Inside a robot joint a hollow motor shaft spins at up to 3,750 rpm, and the arm's leads have to pass through it untouched. We need the part that guards them, turns with the joint's output, and carries the output's encoder ring.

Measure from the output flange's outer face, inward. The flange has a recess 3 mm deep and, depending on the joint, 46 or 54 mm across, then a 22 mm H6 bore 3 mm long, and three M3 threads on a 32 mm circle. The motor shaft's bore is 17 mm, from 6.5 to 100.5 mm. The encoder ring, bore 15 mm, starts at 101 mm; a 15 x 21 x 4 mm ball bearing follows from 105.5 mm, and a 3 mm M15 x 0.5 nut clamps both. Two 2.4 mm leads and a 3.3 mm bundle go through, with their lugs. Afterwards a split rubber clamp in the tube's outer mouth grips them, and a split rubber bush lines the inner mouth, so that they touch neither edge of the bore. 6,000 a year.

The tube gets a 16 mm outside and a 12 mm bore. That leaves 0.5 mm all round to the spinning shaft, a 2 mm wall, and room to draw the lugs through one after another.

It is turned from 6061-T6 bar with its head in one piece, then drilled and anodised. A separate head would add a joint just where the encoder ring's run-out begins. The head is 38 mm across and 3 mm thick, so it fills the recess's depth and ends level with the flange. A short 22 mm pilot centres it, and three screws hold it.

At the far end the outside steps down to 15 mm at 101 mm. The encoder ring stops on that shoulder, the bearing's inner ring follows, and the nut clamps both on the same thread-ended seat. With the pilot at one end and the bearing at the other, the tube is held at both ends and can't swing into the shaft.

The model, in OpenSCAD:

```openscad
// Cable tube. Z runs inward, and the output flange's outer face lies at z = -10: add 10 to z for the brief's measures.

$fn = 96;

SEAM_GAP = 0.5;  // between a sleeve and the housing that turns on it
SLEEVE_DEPTH = 9.5;
REGISTER_FIT = 0.01;  // of the pilots and seats that centre gear, shaft and encoders
EASE = 0.3;
M3_CLEAR = 3.4;
FLANGE_THICK = SLEEVE_DEPTH + SEAM_GAP;
FLANGE_WEB = 7;
SHAFT_START = -3.5;
FRONT_BEARING_Z = 24.5;
BEARING_WIDTH = 7;
END_TURNS = 4;
WAVE_WASHER = 1;
BRAKE_LENGTH = 14;
RING_WEB = 2.5;  // of the motor's encoder ring
RING_THICK = 1.8;  // of the output's
SHAFT_NUT = 2.5;
TUBE_NUT = 3;
READER_THICK = 1.6;
READER_GAP = 0.6;
TUBE_BEARING_WIDTH = 4;
TUBE_SCREW_ANGLES = [60, 180, 300];

rotor_seat = 20;
nose_d = 20;
tube_d = 16;
tube_bore = 12;
tube_seat = 15;

nose_seal_d = nose_d + 6;
tube_pilot_d = nose_d + 2;
tube_screw_r = nose_seal_d / 2 + 3;
stack_z = FRONT_BEARING_Z + BEARING_WIDTH + 1 + END_TURNS;
rear_bearing_z = stack_z + rotor_seat + END_TURNS + 1;
brake_z = rear_bearing_z + BEARING_WIDTH + WAVE_WASHER + 1.5;
ring_z = brake_z + BRAKE_LENGTH + 0.5;
shaft_end_z = ring_z + RING_WEB + SHAFT_NUT;
output_ring_z = shaft_end_z + 0.5;
ring_top_z = output_ring_z + RING_THICK;
encoder_plate_z = ring_top_z + READER_GAP + READER_THICK;
tube_bearing_z = encoder_plate_z + 0.5;
tube_end_z = tube_bearing_z + TUBE_BEARING_WIDTH + TUBE_NUT;

eps = 0.5;

module cable_tube_holes() {
    for (a = TUBE_SCREW_ANGLES)
        rotate([0, 0, a])
            translate([tube_screw_r, 0, -FLANGE_THICK - eps])
                cylinder(d = M3_CLEAR, h = FLANGE_THICK - FLANGE_WEB + 2 * eps);
}

// A head with its pilot, and at the far end the seat of encoder ring and bearing, threaded for their nut.
module cable_tube_outline() {
    r = tube_d / 2;
    seat = (tube_seat - REGISTER_FIT) / 2;
    bore = tube_bore / 2;
    head = tube_screw_r + 3;
    pilot = (tube_pilot_d - REGISTER_FIT) / 2;
    pilot_end = SHAFT_START - 0.8;
    polygon([
        [bore, -FLANGE_THICK],
        [head - EASE, -FLANGE_THICK],
        [head, EASE - FLANGE_THICK],
        [head, -FLANGE_WEB],
        [pilot, -FLANGE_WEB],
        [pilot, pilot_end - EASE],
        [pilot - EASE, pilot_end],
        [r, pilot_end],
        [r, output_ring_z],
        [seat, output_ring_z],
        [seat, tube_end_z - EASE],
        [seat - EASE, tube_end_z],
        [bore, tube_end_z]
    ]);
}

difference() {
    rotate_extrude() cable_tube_outline();
    cable_tube_holes();
}
```
